Two upright side plates form the lower arm of a robot, and this part ties their rear edges together near the foot, yet has to come off so that the actuator between them can be taken out backward. The plates are 5052-H32 aluminium, 10 mm thick and 110 mm apart over their outsides; their edges have M5 threads, 15 mm deep and 100 mm apart across the arm, at 0, 60 and 120 mm along it, and run straight for 55 mm below the first and 325 mm above the last. When the arm slews, 450 Nm of twist leaves about 2.1 kN of shear along each edge; it works outdoors, and 30 are needed a year.

It needs stiffness in its own plane and quick removal, so a flat sheet on six screws is enough. A welded web would shut the actuator in.

I laser cut it from 3 mm 5052-H32, 110 mm wide to finish flush with the side plates, and 140 mm long, which leaves 10 mm beyond the end screws. The shear is 2,100 N over 140 × 3 mm, or 5 MPa, so strength isn't the limit.

Each M5 screw has to hold 0.7 kN along the arm by friction. The shears on the two edges, 100 mm apart, also turn the web with 210 Nm, and the four end screws stop that with 210 Nm / (2 × 0.12 m), or 875 N each, across the arm. Together that is 1.1 kN on an end screw. Tightened to 7 kN, it holds about 0.7 kN on powder coat, at a friction of 0.1, which is 0.4 kN short; on bare, blasted aluminium, at 0.2, it holds 1.4 kN. Two screws on each side would need nearly all of that. That is why there are three on each side. The holes are 5.5 mm and lie 5 mm from the edge, over the middle of each plate; a 9.5 mm button head just fits there. Powder coat keeps the weather off, but it mustn't get into the joint, where it would also creep and let the screws go slack. So I have the web blasted, and then masked before coating: a 12 mm strip along each long edge of the face that meets the plates, and a 12 mm circle under each head. The plates cover only 10 mm of each strip, and the heads 9.5 mm of each circle; the rest keeps them off the coat's edge when the web shifts by the 0.25 mm that its holes allow. I ask the plates' designer to have their rear edges blasted and masked as well, over 144 mm, from 12 mm below the first thread to 12 mm above the last. The faces go together dry; bare 5052 stands the weather there.

The model, in FreeCAD:

```python
"""Back web. Z runs up the arm from the lower end of the plates' straight edges, 55 mm below the first threads; X = 0 is the face that lies on those edges."""

import FreeCAD as App
import Part
from FreeCAD import Vector

LEFT, RIGHT = -1, 1
SIDES = {LEFT: "left", RIGHT: "right"}
CLEARANCE = {3: 3.4, 4: 4.5, 5: 5.5, 6: 6.6, 8: 9, 10: 11, 12: 13, 16: 16.5}  # ISO 273, except M16, which is closer
LINK_Y, LINK_T = 55, 10
BACK_WEB, BACK_WEB_T, BACK_WEB_SCREW_Z = (45, 185), 3, (55, 115, 175)

BACK_WEB_SCREWS = [(side * (LINK_Y - LINK_T / 2), z) for side in SIDES for z in BACK_WEB_SCREW_Z]

# Blasted, then powder coated, but bare where it is clamped: 12 mm along both long edges at X = 0, and a 12 mm circle round each hole on the other face
web = Part.makeBox(BACK_WEB_T, 2 * LINK_Y, BACK_WEB[1] - BACK_WEB[0], Vector(0, -LINK_Y, BACK_WEB[0]))
web = web.cut([Part.makeCylinder(CLEARANCE[5] / 2, BACK_WEB_T, Vector(0, y, z), Vector(1, 0, 0)) for y, z in BACK_WEB_SCREWS])

result = web
Part.show(result)
```
